This part closes the top and nose of a small indoor quadcopter. Datum: the floor under the rotors' centre; y runs to the tail, z up.

- The frame's walls end at z = 41, about 43 mm apart outside. At the nose the seam turns down near y = -40, to z = 24.6.
- Frame lips at y = 28 are 8 mm wide, with inner edges at x = ±19.7 and undersides at z = 39.8.
- Frame towers at (±17.7, -16.9) end at z = 36.5, with 1.6 mm holes open to a screwdriver below.
- The battery's top lies at z = 41.83 and must not rattle. A frame bridge rises to z = 43.2 between y = 15.9 and 23.3.
- A camera housing 13.2 mm wide tilts about x = 7.6, y = -34, z = 31.7, from straight down to 30 degrees up.
- A 20 g payload clips on top: 2 N at 10 g.
- Stay below z = 50. 5,000 a year.

The shell must close the body, steady the battery and hold a light payload, so a 1 mm skin is enough. At 5,000 a year I mould it in PC-ABS, drawn upward, with a slide for each hook.

Two rear hooks reach under the frame's lips with 0.42 mm of overlap. Two bosses at the front stand on the towers and take 1.4 mm thread-forming screws from below, so no screw shows on top.

Ribs 0.9 mm thick end 0.15 mm above the battery. They break off at the bridge, which needs the height. Alone they would leave the battery free to rattle in that 0.15 mm, so I stick a strip of soft, film-faced foam, 12 x 20 mm and 3 mm thick, under the roof between the ribs and ahead of the bridge. The 2 mm of room there squeezes it by a third, and the battery slides in under its film.

The camera notch is 15 mm wide at the tilt axis, which leaves 0.9 mm each side. Its sides lean 3 degrees so that the mould halves can shut there. Payload catches 13 mm long swell from both shoulders and are cored from below to avoid thick plastic. Each core's inner side starts at x = 18.4, which leaves 1 mm where the catch meets the roof; a core from x = 16.8 would leave only about 0.3 mm of the skin there.

CAD program (CadQuery, mm):

```python
"""Top shell."""

import math
import cadquery as cq

WALL = 1.0
DRAFT = 0.6
SHUT_OFF = 3  # the lean of the edges along which a mould's halves shut on each other
HALF, NOSE_Y, WAIST_Z = 21.8, -43.4, 35  # the widest line
NOSE_R, CORNER_R, SHOULDER_R = 110, 6, 4.5
TOP_Z, TOP_Y, CROWN_R, SPINE_R = 44.9, 12, 130, 950
UPPER_LEAN, LOWER_LEAN, NOSE_FLARE = 2.5, 0.9, 1.2
SEAM_Z, SEAM_NOSE_Z, SEAM_KNEE_Y, SEAM_Y, SEAM_R, SEAM_GAP = 41, 39.9, -16, -40.4, 3.5, 0.15
SPLIT_Z, CHIN_Z = 19.4, 24.6  # where white meets black: at the battery bay, at the nose
SPLIT_Y, CHIN_Y = -14, -36
TAIL_TOP_Y = 38.6
SHELL_TAIL_Y, SHELL_TAIL_R = 44.6, 10
FLOOR_Z = 20.4  # top of the battery floor
BAY_Y = -13.4
TOWER_X = 17.7
TOWER_Y = -16.9
TOWER_Z = 36.5
HOOK_Y, HOOK_W, HOOK_LIP_X, HOOK_LIP_Z = 28, 8, 19.7, 39.8
BRIDGE_Y = 19.6
BRIDGE_W = 7.4
PACK_PLAY = 0.15
PILOT_D = 1.1
BOSS_D = 3.0
CAMERA_X = 7.6
TILT_Z = 31.7
NOTCH_W, NOTCH_Y, NOTCH_R = 15, -39, 2.5
LUG_Y, LUG_L = 3, 13  # catches for the upper payload
PACK_H = 21.4
PACK_Z = FLOOR_Z + 0.03


def slope(degrees):
    return math.tan(math.radians(degrees))


def pad(x0, x1, y0, y1, z0, z1, draft=DRAFT, r=0):
    """A block that has its sizes at z0 and leans in toward z1."""
    lean = abs(z1 - z0) * slope(draft)
    x, y = (x0 + x1) / 2, (y0 + y1) / 2
    outlines = []
    for z, less in ((z0, 0), (z1, lean)):
        a, b = abs(x1 - x0) / 2 - less, abs(y1 - y0) / 2 - less
        outline = cq.Wire.makePolygon(
            [cq.Vector(x - a, y - b, z), cq.Vector(x + a, y - b, z), cq.Vector(x + a, y + b, z), cq.Vector(x - a, y + b, z)],
            close=True,
        )
        outlines.append(outline.fillet2D(r - less, outline.Vertices()) if r else outline)
    return cq.Workplane(obj=cq.Solid.makeLoft(outlines, True))


def peg(x, y, d, z0, z1, draft=DRAFT):
    """A round boss or core pin that has its diameter at z0 and tapers toward z1."""
    high = abs(z1 - z0)
    return cq.Solid.makeCone(d / 2, d / 2 - high * slope(draft), high, cq.Vector(x, y, z0), cq.Vector(0, 0, math.copysign(1, z1 - z0)))


def across(points, plane="YZ", half=120):
    """A profile run through the product both ways."""
    return cq.Workplane(plane).workplane(offset=-half).polyline(points).close().extrude(2 * half)


def plan(z, half, nose, corner, tail=60):
    """The body seen from above: straight sides and a bowed nose."""
    cheek = nose + NOSE_R - math.sqrt(NOSE_R**2 - half**2)
    outline = (
        cq.Workplane("XY", origin=(0, 0, z))
        .moveTo(-half, cheek)
        .threePointArc((0, nose), (half, cheek))
        .lineTo(half, tail)
        .lineTo(-half, tail)
        .close()
    )
    return outline.val().fillet2D(corner, outline.vertices("<Y").vals())


def upper_skin(inset=0.0):
    """The white body, or the room that lies inset inside it. Below the waist the nose flares, and the frame's cheeks lean in."""
    low, high = SPLIT_Z - 3 - inset, TOP_Z + 2
    up, down = (high - WAIST_Z) * slope(UPPER_LEAN), WAIST_Z - low
    edge = TOP_Z - inset - CROWN_R + math.sqrt(CROWN_R**2 - 30**2)
    spine = TOP_Z - SPINE_R
    crown = (
        cq.Workplane("XZ", origin=(0, TOP_Y, 0))
        .moveTo(-30, edge)
        .threePointArc((0, TOP_Z - inset), (30, edge))
        .lineTo(30, 0)
        .lineTo(-30, 0)
        .close()
        .revolve(8, (0, spine), (1, spine))
        .rotate((0, TOP_Y, spine), (1, TOP_Y, spine), -4)
    )
    body = cq.Solid.makeLoft(
        [
            plan(low, HALF - inset - down * slope(LOWER_LEAN), NOSE_Y + inset - down * slope(NOSE_FLARE), CORNER_R - inset - down * slope(NOSE_FLARE)),
            plan(WAIST_Z, HALF - inset, NOSE_Y + inset, CORNER_R - inset),
            plan(high, HALF - inset - up, NOSE_Y + inset + up, CORNER_R - inset - up),
        ],
        True,
    )
    return cq.Workplane(obj=body).intersect(crown).faces(">Z").edges("not >Y").fillet(SHOULDER_R - inset)


def under_split():
    """All that lies below the seam between the white body and the black belly."""
    return across([(-70, CHIN_Z), (CHIN_Y, CHIN_Z), (SPLIT_Y, SPLIT_Z), (70, SPLIT_Z), (70, -20), (-70, -20)])


def under_seam(grow=0.0):
    """The frame's share of the body; the top shell has the rest."""
    front = [(SEAM_Y - grow + (z - CHIN_Z) * slope(SHUT_OFF), z) for z in (0, SEAM_NOSE_Z + grow)]
    return (
        across([*front, (SEAM_KNEE_Y, SEAM_Z + grow), (70, SEAM_Z + grow), (70, 0)])
        .edges(cq.selectors.NearestToPointSelector((0, *front[1])))
        .fillet(SEAM_R + grow)
    )


HOOK_X, HOOK_CATCH_Z, HOOK_T, HOOK_BARB = HOOK_LIP_X - 0.08, HOOK_LIP_Z - 0.05, 0.9, 0.5  # the seam's gap takes up the catch's tolerance
FLANGE_YS = (-37.4, -39.2)  # how far the notch's left and right walls run back


def shell_notch():
    """It has its width at the camera's axis, and its depth and corners at the crown."""
    low = CHIN_Z - 2
    half, more = NOTCH_W / 2 + (TILT_Z - low) * slope(SHUT_OFF), (TOP_Z - 2 - low) * slope(SHUT_OFF)
    outline = cq.Sketch().rect(2 * half, 25).vertices().fillet(NOTCH_R + more).reset()
    return (
        cq.Workplane("XY", origin=(CAMERA_X, NOTCH_Y + more - 25 / 2, low))
        .placeSketch(outline)
        .extrude(TOP_Z + 1 - low, taper=SHUT_OFF)
    )


def lug_rooms():
    """The payload's catches are cored out from below; the cores start far enough out to leave the roof its full wall."""
    return (
        pad(HALF - 3.4, HALF - 0.5, LUG_Y - LUG_L / 2 + 1.1, LUG_Y + LUG_L / 2 - 1.1, SEAM_Z - 1, TOP_Z - 1.6, 6, 1.2)
        .faces(">Z")
        .edges()
        .fillet(0.6)
        .mirror("YZ", union=True)
    )


inside = cq.Workplane("XY")
for side in (1, -1):
    inside = inside.union(peg(side * TOWER_X, TOWER_Y, BOSS_D + 0.25, TOP_Z - 2.2, TOWER_Z))
for side, y in zip((-1, 1), FLANGE_YS):
    edge = CAMERA_X + side * (NOTCH_W / 2 - 0.5)
    inside = inside.union(pad(edge, edge + side * 1.65, -50, y + 0.2, TOP_Z, CHIN_Z))
for side in (1, -1):
    for y0, y1 in ((BAY_Y + 2, BRIDGE_Y - BRIDGE_W / 2 - 0.3), (BRIDGE_Y + BRIDGE_W / 2 + 0.3, TAIL_TOP_Y)):  # rails over the battery; a strip of foam between the front two presses on it
        inside = inside.union(pad(side * 7.5, side * 8.4, y0, y1, TOP_Z, PACK_Z + PACK_H + PACK_PLAY, 1))
catch, tip = HOOK_CATCH_Z, HOOK_CATCH_Z - 1.65
hook = across(
    [
        (HOOK_X - HOOK_T - 0.1, TOP_Z),
        (HOOK_X - HOOK_T, tip),
        (HOOK_X - 0.2, tip),
        (HOOK_X + HOOK_BARB - 0.02, catch - 0.4),
        (HOOK_X + HOOK_BARB, catch),
        (HOOK_X, catch),
        (HOOK_X, SEAM_Z + SEAM_GAP),
        (HALF, SEAM_Z + SEAM_GAP),
        (HALF, TOP_Z),
    ],
    "XZ",
    HOOK_W / 2 - 0.2,
).translate((0, HOOK_Y, 0))
inside = inside.union(hook.mirror("YZ", union=True))

lugs = (
    pad(HALF - 4.2, HALF + 0.5, LUG_Y - LUG_L / 2, LUG_Y + LUG_L / 2, SEAM_Z + SEAM_GAP, TOP_Z - 0.5, 6, 2.2)
    .faces(">Z")
    .edges()
    .fillet(1.5)
    .mirror("YZ", union=True)
)

tail = pad(-HALF - 0.2, HALF + 0.2, -60, SHELL_TAIL_Y, SPLIT_Z, TOP_Z + 2, 0, SHELL_TAIL_R).union(
    pad(-30, 30, -60, SHELL_TAIL_Y - 2 * SHELL_TAIL_R, SPLIT_Z, TOP_Z + 2, 0)
)

shell = (
    upper_skin()
    .union(lugs)
    .cut(upper_skin(WALL))
    .cut(under_seam(SEAM_GAP))
    .cut(lug_rooms())
    .union(inside.intersect(upper_skin(WALL / 2)))
    .cut(under_split())
    .cut(shell_notch())
    .intersect(tail)
)
for side in (1, -1):
    shell = shell.cut(peg(side * TOWER_X, TOWER_Y, PILOT_D + 0.06, TOWER_Z, TOWER_Z + 5.7, 0.5))

result = shell
```
